Sun on a camera pod warms the camera and glares on its window. This part shades the pod's top and upper outer side, and can be set fore or aft. Datum: the pod's tilt axis, at its inner side and mid-length; x runs outward.

- Pod: 78 mm wide, 118 mm long, top 45.5 mm up; its end plates add 5 mm at each end.
- A raised pad from x = 22 to 56, 47.5 mm up, runs the pod's whole length and has two M3 threads at x = 39, ±8 mm lengthwise.
- A trim panel on the outer side reaches 16 mm up; leave it uncovered.
- The window is flush with the front end plate. The taller of the two pods' windows runs from 30 mm below the axis to 20 mm above it.
- The head's fixed hood stands at x = -5; the pod tilts ±90° beside it.
- People may grasp it, so no sharp edges.
- Outdoors, -20 to 50 °C.
- Two per robot, 240 a year.

Shade needs a thin skin held off the pod, so that air passes beneath. I use 1.5 mm aluminium 5052, which bends well and stands weather. It is laser-cut, bent once and tumbled to blunt its edges. Tumbling would leave square corners pointed, so all four are rounded to 5 mm radius in the blank.

The top runs from x = 2, 7 mm clear of the hood, to x = 84. There a flap turns down and ends 20 mm above the axis, 4 mm above the trim panel. On either side of the pad there is a 2 mm air gap over the pod's top; on the pad itself, 34 mm wide, the shield lies flat and passes on some heat. The flap stands 4.5 mm off the pod's side. The inside bend radius is 8 mm.

At 214 mm long it overhangs each end plate by 43 mm. One slot, 32 × 3.4 mm, takes both screws and lets the shield slide about 6 mm either way. Two screws in one slot also keep it from turning.

The long overhang is there against glare. The window's top lies 27.5 mm below the shield, so an overhang of 3 mm, or 9 mm when slid fully forward, would give the glass no shade from a sun below about 72°. The 43 mm become 49 mm when it is slid fully forward, and it then shades the whole window from a sun above 58°; a lower sun still reaches part of the glass, and below about 29° all of it. The rear end is as long as the front, so that one part fits both pods.

The part in CadQuery (millimetres):

```python
"""Sun shield."""

import cadquery as cq

POD_W = 78
POD_H = 91
POD_PAD = (22, 56, 2)
SHIELD_T = 1.5
SHIELD_HALF = 107
SHIELD_X = (2, 84)
SHIELD_FLAP_Z = 20
SHIELD_SLOT = 32
CLEAR = {2: 2.4, 2.5: 2.9, 3: 3.4, 4: 4.5, 5: 5.5, 6: 6.6}

SHIELD_Z = POD_H / 2 + POD_PAD[2]
SHIELD_R = 8
SHIELD_CORNER_R = 5

bend_x = SHIELD_X[1] - SHIELD_T - SHIELD_R
bend_z = SHIELD_Z - SHIELD_R

shield = (
    cq.Workplane("XZ")
    .moveTo(SHIELD_X[1], SHIELD_FLAP_Z)
    .vLineTo(bend_z)
    .tangentArcPoint((bend_x, SHIELD_Z + SHIELD_T), relative=False)
    .hLineTo(SHIELD_X[0])
    .vLineTo(SHIELD_Z)
    .hLineTo(bend_x)
    .tangentArcPoint((SHIELD_X[1] - SHIELD_T, bend_z), relative=False)
    .vLineTo(SHIELD_FLAP_Z)
    .close()
    .extrude(SHIELD_HALF, both=True)
    .edges("(|Z and <X) or (|X and <Z)")
    .fillet(SHIELD_CORNER_R)  # people may grasp it
)

# the shield is slid fore or aft, and clamped
slot = (
    cq.Workplane("XY", origin=(POD_W / 2, 0, SHIELD_Z))
    .slot2D(SHIELD_SLOT, CLEAR[3], 90)
    .extrude(SHIELD_T)
)

result = shield.cut(slot)
```
